Design the support that ties a robot's wires at the front of a hollow joint. The wires twist between this tie and another behind the motor, so a tie farther out means a gentler twist.

- Mounting: a flat steel face square to the joint's axis, with two M2.5 threads 31 mm apart.
- The line through these threads is 36 mm from the axis in two of the joints and 28 mm in the third. One piece must serve all three.
- Bundles measure 12 and 10.6 mm in the first two joints, and 6.8 mm in the third. They lie on 0.5 mm wear tape.
- The tie stands at least 43 mm above the face, with the bundle's middle within 7 mm of the axis.
- The bundle runs along the axis, and its tie must not slip off the end.
- Loads are the wires' weight and twist.
- Yearly need: 4,500.

The tie has to stand high above the screws and well to one side of them, which an L of bent sheet does in one piece. It is blanked from 1.52 mm galvanised steel in a compound die, then bent once, with an inside radius equal to the thickness.

The upright's face stands 24 mm from the screw line. With the screws at 28 mm, the 6.8 mm bundle then lies practically on the axis. With the screws at 36 mm, the larger bundles lie 5.5 and 6.2 mm off it, so one piece serves all three joints.

The tie sits 48 mm up. The upright is 16 mm wide at the bend, where bending is greatest, and tapers to a 5 mm neck for the tie. A 9 mm head above the neck keeps the tie on. The foot is 39 mm wide, with two 2.9 mm holes.

CAD program (CadQuery, mm):

```python
"""Long tie bracket. The origin is midway between its screws, on the steel face; Z points away from that face, and the joint's axis stands at y = 36 or 28."""

import cadquery as cq

CLEAR = {2.5: 2.9, 3: 3.4, 4: 4.5, 5: 5.5, 6: 6.6, 8: 9, 10: 11, 12: 13.5, 16: 18}
SHEET = 1.52
SMALL_BOARD = (38, 16, 5, 15.5)
TONGUE = 5
TONGUE_HEAD = 9
TIE_AT = 8
BRACKETS = {"Long": (24, 48, 16), "Middle": (24, TIE_AT, TONGUE), "Short": (13, TIE_AT, TONGUE),
            "Wrist": (13, 54, 16), "Wide": (41, 64, 18), "Tall": (24, 82, 18)}  # reach, the tie's place, width at the bend


def bracket_foot(kind):
    """Half of a tie bracket's foot, up to the start of its bend."""
    reach, _, stem = BRACKETS[kind]
    return [(SMALL_BOARD[3] + 4, -4), (SMALL_BOARD[3] + 4, 4), (TONGUE_HEAD, 4), (stem / 2, reach - 2 * SHEET - 2), (stem / 2, reach - 2 * SHEET)]


def bracket_tongue(kind):
    """Half of its tongue, from the end of the bend: width, and height over the steel face."""
    _, tie, stem = BRACKETS[kind]
    taper = [(stem / 2, 2 * SHEET + 4), (TONGUE / 2, tie - 6)] if stem > TONGUE else []
    return [(stem / 2, 2 * SHEET), *taper, (TONGUE / 2, tie + 3), (TONGUE_HEAD / 2, tie + 3), (TONGUE_HEAD / 2, tie + 5.5)]


def both_halves(half):
    return half + [(-x, y) for x, y in reversed(half)]


kind = "Long"

reach, _, stem = BRACKETS[kind]
foot = cq.Workplane("XY").polyline(both_halves(bracket_foot(kind))).close().extrude(SHEET)
bend = (
    cq.Workplane("XZ", origin=(0, reach - 2 * SHEET, 2 * SHEET))
    .moveTo(0, -1.5 * SHEET)
    .rect(stem, SHEET)
    .revolve(90, (0, 0, 0), (1, 0, 0))
)
tongue = (
    cq.Workplane("XZ", origin=(0, reach, 0))
    .polyline(both_halves(bracket_tongue(kind)))
    .close()
    .extrude(SHEET)
)
bracket = foot.union(bend).union(tongue)

screws = (
    cq.Workplane("XY")
    .pushPoints([(-SMALL_BOARD[3], 0), (SMALL_BOARD[3], 0)])
    .circle(CLEAR[2.5] / 2)
    .extrude(SHEET)
)

result = bracket.cut(screws)
```
